- Carries one finger of a prosthetic hand on the front of its chassis. One design must serve all four fingers.
- Datum: the knuckle's axis; x to the fingertip, y to the palm.
- Axle: 3 mm, fixed in the finger, turning in two lined bushes 3 x 4.5 x 3 mm. The finger's fork is 9.6 mm wide inside and swings 90°. On the back it leaves a radius of 8.3 mm round the axis.
- A 1.5 mm thick link, in the middle plane, pivots on a 2 mm pin 6 mm from the axis, 37° from x toward the back.
- Chassis: a groove 9.26 mm wide with its floor at y = 1, from x = -16 (one finger -17) backward. It has M2.5 threads at x = -19.5 and -27.5, screwed from the back.
- An M3 stop pin passes through at x = -23.5, 2.3 mm to one side or the other, depending on the finger.
- Load: the drive pulls the finger toward the wrist with up to 600 N, 9.5 mm palmward of the axis, against a push on the fingertip's pad.
- 800 a year.

Four fingers with drives on either side would need two versions. Two M3 threads, one on each side of the middle, make one block fit all.

It is milled from 7075-T6 as a flat profile 9.2 mm thick, then anodised. The head, 4.9 mm in radius, has a 4.5 mm bore reamed right through, so both bushes line up. A 1.8 mm slot, open to the front, takes the link, and a small ear holds the link's pin in a 2.03 mm hole for bonding.

The foot is 4 mm thick and lies in the groove. Where it leaves the chassis it sees at most 600 N x 10.5 mm = 6.3 N m, and the push on the fingertip takes part of that off. On the full section of 9.2 x 4 mm that is 257 MPa at most, about half of the alloy's yield strength. The most stressed section is at the front screw, where hole and countersink leave a section modulus of 13.7 mm³. If the rear screw, 8 mm behind it and 10.5 mm or more behind the chassis's edge, holds the foot alone, up to 6.3 N m x 8 / 10.5 = 4.8 N m act there. That is about 350 MPa, 70% of the yield strength, and still holds. The two M3 threads leave even less, 3.2 x 4 mm or 8.5 mm³, but they are only 4 mm from the rear screw: up to 2.4 N m give about 280 MPa there. Two countersunk M2.5 screws hold it; the rear one takes under 600 N. Hollows of 6 mm radius lead from foot to head.

CAD program (FreeCAD, mm):

```python
"""Knuckle block."""

import math

import FreeCAD as App
import Part
from FreeCAD import Vector

Y = Vector(0, 1, 0)
Z = Vector(0, 0, 1)


def polar(radius, angle, centre=(0, 0)):
    return centre[0] + radius * math.cos(math.radians(angle)), centre[1] + radius * math.sin(math.radians(angle))


LUG_W = 9.2
SCREW_SIDE = 2.3
GROUND_PIN = polar(6, -37)
CROSS_SLOT = 1.8
KNUCKLE_SLOT_X = 1.5
LINK_PIN_D = 2
LINK_PIN_SEAT = LINK_PIN_D + 0.03  # the thinnest pins are bonded, not pressed
TAIL_Y, TAIL_END, TAIL_SCREWS = (-3, 1), -31, (-19.5, -27.5)  # the knuckle block's foot
STOP_X = sum(TAIL_SCREWS) / 2
STOP_THREAD = 3
WRAPPED_BUSH = (3, 4.5, 3)


def belt(*circles, z=0):
    """The outline that a belt takes anticlockwise round circles (x, y, radius); a negative radius makes a hollow."""
    normals, edges = [], []
    for a, b in zip(circles, circles[1:] + circles[:1]):
        normals.append(math.degrees(math.atan2(b[1] - a[1], b[0] - a[0]) - math.acos((a[2] - b[2]) / math.dist(a[:2], b[:2]))))
    for k, c in enumerate(circles):
        if c[2]:
            sweep = (normals[k] - normals[k - 1]) % math.copysign(360, c[2])
            points = [Vector(*polar(c[2], normals[k - 1] + sweep * t, c), z) for t in (0, 0.5, 1)]
            edges.append(Part.Arc(*points).toShape())
        following = circles[(k + 1) % len(circles)]
        start = Vector(*polar(c[2], normals[k], c), z)
        end = Vector(*polar(following[2], normals[k], following), z)
        edges.append(Part.LineSegment(start, end).toShape())
    return Part.Face(Part.Wire(edges))


def drill(shape, bores):
    """Cuts holes (at, way, d, depth, lead), each with a lead chamfer at its mouth."""
    for at, way, d, depth, lead in bores:
        r = d / 2
        shape = shape.cut(Part.makeCylinder(r, depth, at, way))
        if lead:
            shape = shape.cut(Part.makeCone(r + lead, r, lead, at, way))
    return shape


def pin_holes(width, *holes):
    """Reamed holes (x, y, d) through a piece that lies about z = 0."""
    return [(Vector(x, y, width / 2), -Z, d, width, 0.2) for x, y, d in holes]


KNUCKLE_HOLES = [
    *pin_holes(LUG_W, (0, 0, WRAPPED_BUSH[1]), (*GROUND_PIN, LINK_PIN_SEAT)),
    *[(Vector(STOP_X, TAIL_Y[0], z), Y, STOP_THREAD, TAIL_Y[1] - TAIL_Y[0], 0) for z in (-SCREW_SIDE, SCREW_SIDE)],
    *[(Vector(x, TAIL_Y[0], 0), Y, 2.7, TAIL_Y[1] - TAIL_Y[0], 1.45) for x in TAIL_SCREWS],
]

# a piece of its own, since the inner bush seats of a one-piece chassis can't be reached
profile = belt(
    (TAIL_END, TAIL_Y[0], 0),
    (-9, TAIL_Y[0] - 6, -6),
    (*GROUND_PIN, 2.1),
    (0, 0, 4.9),
    (-11, TAIL_Y[1] + 6, -6),
    (TAIL_END, TAIL_Y[1], 0),
    z=-LUG_W / 2,
)
knuckle = profile.extrude(Vector(0, 0, LUG_W))
slot = Part.makeBox(10 - KNUCKLE_SLOT_X, 20, CROSS_SLOT, Vector(KNUCKLE_SLOT_X, -10, -CROSS_SLOT / 2))
knuckle = knuckle.cut(slot)
knuckle = drill(knuckle, KNUCKLE_HOLES)

result = knuckle.removeSplitter()
Part.show(result)
```
